Each pair of wheels on a toy van turns together on one axle. Distances are from the van's centre line, in mm.

The axle runs in 5.4 mm holes in two plastic walls, whose outer faces are at ±64. It has to be passed through both holes before the wheels go on. The hubs have blind bores that end at ±91 and taper from 4.9 to 4.7 mm over the last 12.5 mm. The wheels are centred at ±80.

When a child leans on the roof, one wheel carries up to 152 N. The wheels must stay on under a 90 N pull. It runs dry, indoors, and may get wet when the toy is washed. Two per van make 120,000 a year.

Bending decides the material. The wheel's centre is 16 mm outside its wall, so the moment is 152 x 16 = 2,430 N·mm. On a 5 mm round that is 2,430/12.3 = 198 MPa, far too much for plastic but fine for cold-drawn C10C steel wire.

At 5 mm the axle has 0.4 mm of play in the holes. Both ends are knurled over 12.5 mm to grip the hubs. The crests stand at about 5.2 mm, so they bite into the bores and still pass through the 5.4 mm holes.

The length of 182 mm brings both ends to the bottom of the hubs' bores. Chamfers of 0.5 mm lead them in. The wire is cut and pointed on a header, knurled by rolling and zinc plated against rust.

The part in OpenSCAD (millimetres):

```openscad
// Axle. Wire, knurled at both ends; the knurls are drawn plain, at 5 mm.

$fn = 96;

AXLE_D = 5;
AXLE_L = 182;
CHAMFER = 0.5;

module axle() {
    r = AXLE_D / 2;
    h = AXLE_L / 2;
    rotate_extrude()
        polygon([
            [0, -h],
            [r - CHAMFER, -h],
            [r, -h + CHAMFER],
            [r, h - CHAMFER],
            [r - CHAMFER, h],
            [0, h]
        ]);
}

axle();
```
